This tube guides a deburring tool's sliding shaft and tilts with it by 5.5°. Positions run rearward from the pivot axis.

- Pivot: flanged bushes 5×7 mm, 4 mm deep, pressed in here. Flange and shim, 1.2 mm, run on faces 17 mm from the centre, with 0.03 mm play in all. Load: 515 N each. The gimbal is 10 mm thick.
- Ball bushes: 14×21×28 from −8; 10×17×26 from 37.
- Shaft key: 4 mm wide, to radius 11.4, moving from 24 to 32.
- Seven greased acetal pistons with flat 8.9 mm noses press at 35, radius 12.5, 46 N each; the key lies midway between two of them.
- Air piston: seal for a 15 mm bore, 4.1 bar. With its bumpers it works from 65 to 88.5.
- Tail cap: M20×1, front edge at 75, O-ring on the tube's end at 87.3. Ahead of it sits a stop ring, 20.1 mm bore, 7.8 mm long.
- Rubber boot: 22.6 mm neck under a garter spring, from −8.5 to −5.2.
- 400 a year.

Guides and cylinder must share one axis, and the pivot must cross it, so they are one piece, turned from 7075-T6. The alloy's strength allows walls of about 2 mm round both ball bushes, and about 1 mm at the nose. Hard anodising gives the piston seal and the acetal noses a surface to slide on.

Under the noses the 25 mm barrel runs into a crown of 30 mm radius, then a 12° cone. At full tilt the contact shifts about 1.5 mm along the nose that is pushed out, and about 3.4 mm across a nose at the side, still inside its 4.45 mm rim.

The hub is 33.5 mm across, with flats 31.57 mm apart that leave the 0.03 mm of end play. The nose has a 24 mm ridge with a 23.2 mm groove behind it, which keeps the boot's neck on.

The key's slot is 15 mm long for 8 mm of stroke. It runs 1.5 mm past the key at each end, so the bumpers stop the shaft and never the key. A web between rear bush and cylinder carries the front bumper.

The thread's relief is 2.5 mm wide, so the plain 20 mm land ahead of it ends at 74.8, level with the stop ring's rear face and 0.2 mm short of the tail cap. With a relief of 2 mm the land would reach 0.3 mm into the cap's mouth, and the cap's thread could bind on it before the cap seats.

The part in CadQuery (millimetres):

```python
"""Tilting tube, nose down: z = 0 is the nose's front end, 8.5 ahead of the pivot axis, and z runs rearward.

Constants that end in _Z count from a plane 12 ahead of the pivot axis.
"""

from math import radians, tan
import cadquery as cq

STROKE = 8
PIVOT_Z = 12  # the pivot axis
EDGE, LEAD = 0.3, 0.5  # broken edge, lead-in chamfer
GIMBAL_T = 10
WINDOW_Y = 34
PIVOT_BUSH_D = 7
PIVOT_FLANGE_T = 1
SHIM_T = 0.2
END_PLAY = 0.03
TUBE_Z, TUBE_L, TUBE_D, BARREL_D = 3.5, 95.8, 25, 21.5
NOSE_TIP_D, NOSE_D, NOSE_L, NOSE_GROOVE_D = 22.8, 24, 1.5, 23.2
HUB_D, HUB_HOLE_DEPTH = 33.5, 4.1
CROWN_R, CROWN_RUN_OUT = 30, 12  # the centring pistons bear on this arc, which runs out into a cone of so many degrees
TAIL_THREAD = 20
TAIL_THREAD_L = 10
TAIL_RELIEF_L = 2.5  # ends the plain land 0.2 short of the tail cap
FRONT_BUSH, REAR_BUSH = (14, 21, 28), (10, 17, 26)  # bore, outside, length
FRONT_BUSH_Z, REAR_BUSH_Z, TUBE_CLEAR_D, REAR_BUSH_FLOOR_D, TUBE_WEB_D = 4, 49, 17.5, 16.67, 10.6
CYLINDER_D, CYLINDER_Z = 15, 77  # 177 mm2: 13 to 67 N at 1 to 4.1 bar, after the drag of seal, wiper and bushes
KEY_SCREW_D = 4
KEY_SCREW_Z = 36
KEY_SLOT_W = 4.1
KEY_SLOT_RUN_OUT = 1.5
STOP_RING_Z = 79
PISTONS_Z = 47
FLANGE_ROOM = 2 * (PIVOT_FLANGE_T + SHIM_T) + END_PLAY
HUB_FLATS = WINDOW_Y - FLANGE_ROOM
BUSH_MOUTH_D = PIVOT_BUSH_D + 2 * EDGE
HUB_FROM, HUB_TO = PIVOT_Z - GIMBAL_T / 2 - TUBE_Z, PIVOT_Z + GIMBAL_T / 2 - TUBE_Z
CROWN_CORNER = PISTONS_Z - TUBE_Z + CROWN_R * tan(radians(CROWN_RUN_OUT / 2))
TAIL_RELIEF = TUBE_L - TAIL_THREAD_L - TAIL_RELIEF_L
TUBE_NOSE_SIDE = [
    (NOSE_TIP_D, 0), (NOSE_D, NOSE_L - EDGE), (NOSE_D, NOSE_L), (NOSE_GROOVE_D, NOSE_L), (NOSE_GROOVE_D, HUB_FROM),
    (HUB_D - 2 * EDGE, HUB_FROM), (HUB_D, HUB_FROM + EDGE)]
TUBE_HUB_SIDE = [(HUB_D, HUB_TO - EDGE), (HUB_D - 2 * EDGE, HUB_TO), (TUBE_D + 2, HUB_TO), (TUBE_D, HUB_TO + 1)]
TUBE_TAIL_SIDE = [
    (BARREL_D, CROWN_CORNER + (TUBE_D - BARREL_D) / 2 / tan(radians(CROWN_RUN_OUT))), (BARREL_D, STOP_RING_Z - TUBE_Z), (TAIL_THREAD, STOP_RING_Z - TUBE_Z),
    (TAIL_THREAD, TAIL_RELIEF), (TAIL_THREAD - 1.4, TAIL_RELIEF), (TAIL_THREAD - 1.4, TAIL_RELIEF + TAIL_RELIEF_L), (TAIL_THREAD, TAIL_RELIEF + TAIL_RELIEF_L),
    (TAIL_THREAD, TUBE_L - LEAD), (TAIL_THREAD - 2 * LEAD, TUBE_L)]
FRONT_BUSH_END, REAR_BUSH_END = FRONT_BUSH_Z + FRONT_BUSH[2] - TUBE_Z, REAR_BUSH_Z + REAR_BUSH[2] - TUBE_Z
TUBE_GUIDE_BORE = [
    (FRONT_BUSH[1] + 2 * EDGE, 0), (FRONT_BUSH[1], LEAD), (FRONT_BUSH[1], FRONT_BUSH_END), (TUBE_CLEAR_D, FRONT_BUSH_END),
    (TUBE_CLEAR_D, REAR_BUSH_Z - TUBE_Z - LEAD), (REAR_BUSH[1], REAR_BUSH_Z - TUBE_Z), (REAR_BUSH[1], REAR_BUSH_END - LEAD),
    (REAR_BUSH_FLOOR_D, REAR_BUSH_END - LEAD), (REAR_BUSH_FLOOR_D, REAR_BUSH_END), (TUBE_WEB_D, REAR_BUSH_END)]
TUBE_CYLINDER = [
    (TUBE_WEB_D, CYLINDER_Z - TUBE_Z), (CYLINDER_D, CYLINDER_Z - TUBE_Z), (CYLINDER_D, TUBE_L - 1), (CYLINDER_D + 0.6, TUBE_L)]


def half_section(outside, inside):
    """Sketch to revolve about Z, between two lists of (diameter, height) that both run upward."""
    return cq.Workplane("XZ").polyline([(d / 2, z) for d, z in outside + inside[::-1]]).close()


tube = (
    half_section([*TUBE_NOSE_SIDE, *TUBE_HUB_SIDE, (TUBE_D, CROWN_CORNER), *TUBE_TAIL_SIDE], TUBE_GUIDE_BORE + TUBE_CYLINDER)
    .revolve(360, (0, 0, 0), (0, 1, 0))
    .edges(cq.selectors.NearestToPointSelector((0, 0, CROWN_CORNER)))
    .fillet(CROWN_R)
)

hub_flats = (
    cq.Workplane("XY", origin=(0, 0, PIVOT_Z - TUBE_Z))
    .rarray(1, HUB_FLATS + 2, 1, 2)
    .box(HUB_D, 2, GIMBAL_T + 2)
)
tube = tube.cut(hub_flats)
for side in (">Y", "<Y"):
    tube = (
        tube.faces(side)
        .workplane(origin=(0, 0, PIVOT_Z - TUBE_Z))
        .cskHole(PIVOT_BUSH_D, BUSH_MOUTH_D, 90, depth=HUB_HOLE_DEPTH)
    )

key_slot = (
    cq.Workplane("XZ")
    .center(0, KEY_SCREW_Z + STROKE / 2 - TUBE_Z)
    .slot2D(STROKE + KEY_SCREW_D + 2 * KEY_SLOT_RUN_OUT, KEY_SLOT_W, 90)
    .extrude(-TUBE_D)
)

result = tube.cut(key_slot)
```
